This upright side member carries the right-hand end of a robot's lifting linkage, with up to 7 kN on it. Taking its rear pivot as datum, x to the rear and z up, it turns there on a 16 mm pin in a dry bush 18 mm across and 15 long. Its front end rests on an upright link, through an M12 shoulder screw at (-420, 102).

Two cross shafts run in 6005 bearings, 47 x 12 mm, at (-420, 62) and (-90, 62), fitted from the inner face. Two cross bars meet that face at (-372, -6) and (-198, 88), each with a 6 mm dowel and two M8 screws 24 mm apart. A guide plate takes M8 screws at (11, 122) and (33, 122).

A motor 80 mm square passes through at (-180, 24.5), and the member tilts down towards it by up to 1.6°. We build 400 a year, for indoor use.

All the interfaces lie in one plane, so a flat plate does the job. I laser-cut it from S355 and bore the bearing seats and the pivot in one clamping, which keeps the shafts parallel to the pivot.

The bearings set the thickness. A seat 12.3 mm deep in 15 mm plate leaves a 2.7 mm lip, and a 42 mm through hole gives the outer ring a 2.5 mm shoulder. The same 15 mm suits the pivot's bush.

The lower edge is notched to 75 mm above the pivot. The motor's top is at 64.5, so 10.5 mm remain when level. At 1.6° the plate comes down 6 mm over the motor's far edge and still clears it by 4.

Screw heads sink into 14 mm counterbores, 8.5 deep, on the outer face. The dowel holes fix the position and the screws clamp. A window behind the rear bearing takes out weight, and three small tooling holes locate the plate for boring.

The part in FreeCAD (millimetres):

```python
"""Right carrier side. Here x runs to the rear and y up, the rear pivot is at (180, 58), and the inner face is at z = 7.5."""

import FreeCAD as App
import Part
from FreeCAD import Vector

SHAFT_X = (-240, 90)
SHAFT_Z = 120
THICK = 20
THIN = 15
LINK_PIVOT_BUSH = 18
PIVOT_X = 180
SWING_X = -240
PIVOT_Z = 58
SWING_Z = 160
BARS = [(-192, 52), (-18, 146)]
BAR_PITCH = 24
CARRIER_SINK = (14, 8.5)
GUIDE_Z = 190
GUIDE_SCREWS_X = (191, 213)
BEARING = (25, 47, 12)  # 6005
SIDE_OUTLINE = [(-272, 102), (-217, 76), (-217, 37), (-167, 37), (-162, 96), (-146, 133), (54, 133), (54, 92), (158, 39), (202, 39), (226, 120), (226, 196), (168, 196), (148, 180), (-254, 180), (-272, 160)]
SIDE_WINDOW = [(158, 92), (196, 92), (210, 160), (158, 160)]
SIDE_FIXTURE = [(-90, 156), (100, 164), (140, 62)]  # tooling holes
SIDES = (-1, 1)
Z = Vector(0, 0, 1)


def plate(points, t, r):
    """A piece of plate that lies about z = 0."""
    corners = [Vector(x, y, -t / 2) for x, y in points]
    solid = Part.Face(Part.makePolygon(corners + corners[:1])).extrude(Z * t)
    upright = [e for e in solid.Edges if e.BoundBox.ZLength > t / 2]
    return solid.makeFillet(r, upright)


def bore(at, d, depth=THIN + 1, sink=None):
    """Tools for a hole from the inner face; sink: the diameter of its chamfer at the mouth."""
    x, y = at
    tools = [Part.makeCylinder(d / 2, depth + 1, Vector(x, y, THIN / 2 + 1), -Z)]
    if sink:
        tools.append(Part.makeCone(sink / 2, sink / 2 - 1, 1, Vector(x, y, THIN / 2), -Z))
    return tools


SIDE_SCREWS = [(x + i * BAR_PITCH / 2, y) for x, y in BARS for i in SIDES] + [(x, GUIDE_Z - THICK / 2) for x in GUIDE_SCREWS_X]

bores = bore((PIVOT_X, PIVOT_Z), LINK_PIVOT_BUSH, sink=LINK_PIVOT_BUSH + 1) + bore((SWING_X, SWING_Z), 12)
for at in BARS + SIDE_FIXTURE:
    bores += bore(at, 6.1)
for x, y in SIDE_SCREWS:
    bores += bore((x, y), 9)
    bores.append(Part.makeCylinder(CARRIER_SINK[0] / 2, CARRIER_SINK[1] + 2, Vector(x, y, -THIN / 2 - 2), Z))
for x in SHAFT_X:
    bores += bore((x, SHAFT_Z), BEARING[1] - 5)
    bores += bore((x, SHAFT_Z), BEARING[1] - 0.02, BEARING[2] + 0.3, sink=BEARING[1] + 1)  # N7

result = plate(SIDE_OUTLINE, THIN, 8).cut(plate(SIDE_WINDOW, THIN, 8))
for tool in bores:
    result = result.cut(tool)
result = result.removeSplitter()
Part.show(result)
```
